Behind a slot in a chiller's front panel stands a glass sight tube. It needs a holder that also gives it a dark, lit background and hides the parts behind. In mm from the tube's axis (x right, y rearwards) and the case floor (z up).

- Glass tube, 7 diameter, z 48 to 211; it must touch no metal
- Silicone hoses, 10 outside, on both ends of the tube; they may be gripped
- Slot in the panel: x ±5.25, z 60 to 195; the panel's inner face is at y -7.3
- Lower hose leaves rearwards at z 13, within x -5 to 10
- Lamp: a 5 mm LED, shining down beside the tube
- M4 studs in the floor at 23/7.5 and 37/7.5
- Tank's foam lagging from y 21, which may be leaned on
- Panel flange at x -22
- Damp air, some condensation
- 2,000 a year

Glass should not bear on steel, so the guide holds the hoses at the tube's ends. Two shelves, 162 mm apart over their outer faces, each have a 10 mm hole with a 9 mm mouth towards the front. The hose is to be pressed in through the mouth and stay there. An 8 mm mouth would be too tight for that: beside the 7 mm glass it would leave 0.5 mm a side for a hose wall of 1.8 mm, which can cut the hose or crack the glass. The 9 mm mouth leaves 1 mm a side, or 0.9 mm once coated, and still holds the hose. Both shelves lie beyond the slot's ends, out of sight.

A back wall and a left wall close the view past the tube. They are powder coated black, so the lit liquid stands out, and the coating also protects the steel from damp. The upper shelf has a 5.3 mm hole for the lamp, 12 mm to the right of the tube. The powder, 0.06 to 0.1 mm thick, closes it to between 5.1 and 5.2 mm, which lets the 5 mm LED in. A 5.1 mm hole would end at 4.9 to 5.0 mm, too tight.

All this is one piece of 1.21 mm steel, cut by laser and folded. A single leg, 26 mm wide, goes down to the two studs. It starts 17 mm to the right of the tube, which leaves the lower hose its way to the rear. The back wall leans on the tank's lagging, which steadies the tall guide.

The model, in CadQuery:

```python
"""Level guide. A black corner behind the sight tube, which it holds by the hose ends. It stands on the base and leans on the tank's jacket.

The origin is the middle of the case, at bench level: the tube's axis is at x -85, y -196.5, and the case floor at z 31.73.
"""

import cadquery as cq

SIDES = (-1, 1)
THICK = 1.52
THIN = 1.21
DEPTH = 430
HEIGHT = 375
PANEL_Y = 205
PANEL_Z = 29
BASE_Z, BASE_Y = PANEL_Z + THIN, PANEL_Y - THIN
FLOOR_Z = BASE_Z + THICK
LEVEL_X = -85
LEVEL_Y = -196.5
SLOT_Z = 159.5
LAMP = (LEVEL_X + 12, -186)
GUIDE_X, GUIDE_Y, GUIDE_Z, GUIDE_LEG = (-100, -72), -175, (80, 242), (-68, -42)
SMALL_HOSE = 6
HOSE_WALL = 2

GUIDE_STUDS = [(sum(GUIDE_LEG) / 2 + s * 7, GUIDE_Y - 14, BASE_Z) for s in SIDES]


def folded(plane, corners, t, start, end):
    """Sheet of thickness t, bent square along its middle line through three corners."""
    a, c, b = (cq.Vector(*p) for p in corners)
    u, v = (a - c).normalized(), (b - c).normalized()
    h, r = t / 2, 1.5 * t  # half the sheet, bend radius of the middle line
    outline = [
        a + v * h,
        c + v * h + u * r,
        c + u * h + v * r,
        b + u * h,
        b - u * h,
        c - u * h + v * r,
        c - v * h + u * r,
        a - v * h,
    ]
    p = [(q.x, q.y) for q in outline]
    return (
        cq.Workplane(plane)
        .workplane(offset=start)
        .moveTo(*p[0])
        .lineTo(*p[1])
        .tangentArcPoint(p[2], relative=False)
        .lineTo(*p[3])
        .lineTo(*p[4])
        .lineTo(*p[5])
        .tangentArcPoint(p[6], relative=False)
        .lineTo(*p[7])
        .close()
        .extrude(end - start)
    )


def holes(places, d, reach=4):
    """Upright cutters for holes through the sheet."""
    return cq.Workplane("XY").pushPoints(places).cylinder(2 * reach, d / 2)


y, tip, low, high, foot = GUIDE_Y - THIN / 2, -BASE_Y + 1, GUIDE_Z[0] + THIN / 2, GUIDE_Z[1] - THIN / 2, FLOOR_Z + THIN / 2

# Open slots that let the hose ends in from the front, with the 7 mm glass inside them
slots = (
    cq.Workplane("XY")
    .box(9, DEPTH + LEVEL_Y, HEIGHT, centered=(True, False, False))
    .translate((LEVEL_X, -DEPTH, 0))
)

guide = (
    folded("XY", [(GUIDE_X[0] - 3, tip), (GUIDE_X[0] - 3, y), (GUIDE_LEG[1], y)], THIN, GUIDE_Z[0] + 4, GUIDE_Z[1] - 4)
    .union(folded("YZ", [(y, SLOT_Z), (y, high), (tip, high)], THIN, GUIDE_X[0], GUIDE_LEG[0] + 2))
    .union(folded("YZ", [(y, SLOT_Z), (y, low), (tip, low)], THIN, *GUIDE_X))
    .union(folded("YZ", [(y, SLOT_Z), (y, foot), (tip + 4, foot)], THIN, *GUIDE_LEG))
    .cut(holes([(LEVEL_X, LEVEL_Y, z) for z in GUIDE_Z], SMALL_HOSE + 2 * HOSE_WALL))
    .cut(slots)
    .cut(holes([(*LAMP, high)], 5.3))  # a 5 mm LED, and room for the powder
    .cut(holes(GUIDE_STUDS, 4.3))
)

result = guide
```
